In a telescopic robot arm, a tubular push rod moves the wrist housing out and in. This part ties the rod's end to the housing. The datum is the centre of the rod's end face; distances along the axis are positive away from the rod.

- Rod: 11 mm outside, 9 mm inside, with a 3.1 mm cross hole at -3.5 mm, square to the housing's floor. Inside it, the tip of a lead screw comes up to -8.35 mm.
- Floor: flat, 9 mm above the axis. It has countersunk holes for M3 screws over the axis at -3.5, +4 and +12 mm.
- A 22 mm motor runs parallel to the rod, its axis 12 mm to one side and 12 mm below. Its flange stands across the rod's axis at +17 mm.
- On the other side a wall stands 9 mm from the axis.
- Force: 505 N either way, 690 N at peak.
- Inside a closed housing.
- 150 a year.

The force runs 9 mm below the floor, so it also tries to tilt the part: 690 x 9 = 6.2 N m. I make a block 16 mm long that sits flat under the floor and has two M3 threads, 8 mm deep. The more loaded screw pulls with about 470 N, which is modest. Aluminium 6061, milled and tapped, is enough.

When pushing, the rod's end bears on the block's face. When pulling, a long M3 screw through floor and rod, in an M3 thread right across the spigot, holds it, in double shear at about 77 MPa. The spigot is 8.8 mm in diameter and 7 mm long, with a chamfer to lead it into the tube. It ends 1.35 mm short of the lead screw's tip.

The block is 11 mm wide, like the rod, and its underside is rounded to 5.4 mm. A square corner would run into the motor. The rounded one clears it by 0.4 mm. The block's end stays 1 mm clear of the motor's flange.

The model, in CadQuery:

```python
"""Rod anchor. The rod's end face is centred on (-481, -12, 12); from there the rod lies toward +x, the floor toward +z and the motor toward +y."""

import cadquery as cq

PITCH = 0.5  # M3
LEAD_IN = 0.5
BOX_FLOOR = 21
SCREW_AT = (-12, 12)
ROD = (11, 9)
ROD_X = (-481, -216.5)
ANCHOR_END, ANCHOR_SPIGOT, ANCHOR_SCREWS, ROD_SCREW = -497, 7, (-493, -485), -477.5

(y, z), r = SCREW_AT, ROD[0] / 2

spigot = (
    cq.Workplane("YZ", origin=(ROD_X[0], y, z))
    .circle(ROD[1] / 2 - 0.1)
    .extrude(ANCHOR_SPIGOT)
    .faces(">X")
    .chamfer(LEAD_IN)
)

anchor = (
    cq.Workplane("YZ", origin=(ANCHOR_END, y, z))
    .moveTo(-r, -r)
    .rect(2 * r, BOX_FLOOR - z + r, centered=False)
    .extrude(ROD_X[0] - ANCHOR_END)
    .edges("|X and <Z")
    .fillet(r - 0.1)
    .union(spigot)
)

# Blind threads, drilled two pitches deeper.
anchor = (
    anchor.copyWorkplane(cq.Workplane("XY", origin=(0, y, BOX_FLOOR)))
    .pushPoints([(x, 0) for x in ANCHOR_SCREWS])
    .cboreHole(3 - PITCH, 3, 8, depth=8 + 2 * PITCH)
)

# M3 thread right across the spigot, drawn at its outside diameter: drill 2.5 and tap
anchor = (
    anchor.copyWorkplane(cq.Workplane("XY", origin=(0, y, z + r)))
    .pushPoints([(ROD_SCREW, 0)])
    .hole(3, 2 * r)
)

result = anchor
```
